- Pivot on which a drone's rotor arm folds. It also carries the arm's bending in flight.
- Datum: top face of the frame's fork, measured downward.
- Fork lugs: 0 to 9.85 mm and 54.15 to 64 mm, reamed to 10 mm.
- Between them the arm turns on two bushes, 10.02 mm bore, from 10 to 22 mm and from 42 to 54 mm.
- Load: 255 N·m that tries to tilt the arm in the fork. The fork itself takes the vertical force.
- Put in from above. It must stay in under vibration, yet come out for repair.
- Rain and crop chemicals.
- 4,800 a year.

The lugs hold the pin in a couple 53 mm apart, as the upper one bears only below the relief under the head: 255 / 0.053 = 4.8 kN. That acts up to 11 mm from the middle of a bush, so the pin bends with 53 N·m. On a 97 mm³ section modulus the stress is about 550 MPa. Ordinary stainless bar would yield, so I choose 420, turned, hardened to 48 HRC and ground, then passivated against the wet.

Ground to 9.96 mm, it slides into the reamed lugs with 0.04 mm of clearance and runs in the bushes with 0.06. The wheel can't reach into a sharp corner under the head, and the metal left there would hold the head off the lug. So the shank has a relief there, 2 mm wide and 0.2 mm deep, turned before hardening; the pin hardly bends there. The 0.2 mm radius in its corner ends inside the lug's bore.

A head 15 mm across and 2 mm thick rests on the upper lug. Below the lower one an 8 mm groove takes an E-clip, with 0.35 mm of end play. The clip only has to keep the pin from working out, since no lift passes along it. The tip has a 0.8 mm chamfer for entry.

The model, in CadQuery:

```python
"""Hinge pin."""

import cadquery as cq

PIN_D = 10
FORK_OUT = 32

PIN_R, PIN_HEAD_R, PIN_HEAD_T, PIN_GROOVE, PIN_END = PIN_D / 2 - 0.02, 7.5, 2, -2 * FORK_OUT - 0.3, -2 * FORK_OUT - 4
CLIP_D, CLIP_SLOT = 8, 1.05  # groove for DIN 6799
RELIEF_L, RELIEF_DEEP = 2, 0.2  # under the head, where the grinding wheel runs out

neck = PIN_R - RELIEF_DEEP
pin = (
    cq.Workplane("XZ")
    .polyline([(0, PIN_HEAD_T), (PIN_HEAD_R, PIN_HEAD_T), (PIN_HEAD_R, 0), (neck, 0), (neck, -RELIEF_L), (PIN_R, -RELIEF_L),
               (PIN_R, PIN_END + 0.8), (PIN_R - 0.8, PIN_END), (0, PIN_END)])
    .close()
    .revolve(360, (0, 0, 0), (0, 1, 0))
    .edges("%CIRCLE")
    .filter(lambda e: abs(e.Center().z) < 0.1 and e.radius() < PIN_R)
    .fillet(RELIEF_DEEP)  # no wider than the shank, so it clears the lug
)

clip_groove = (
    cq.Workplane("XY", origin=(0, 0, PIN_GROOVE))
    .circle(12 / 2)
    .circle(CLIP_D / 2)
    .extrude(-CLIP_SLOT)
)

result = pin.cut(clip_groove)
```
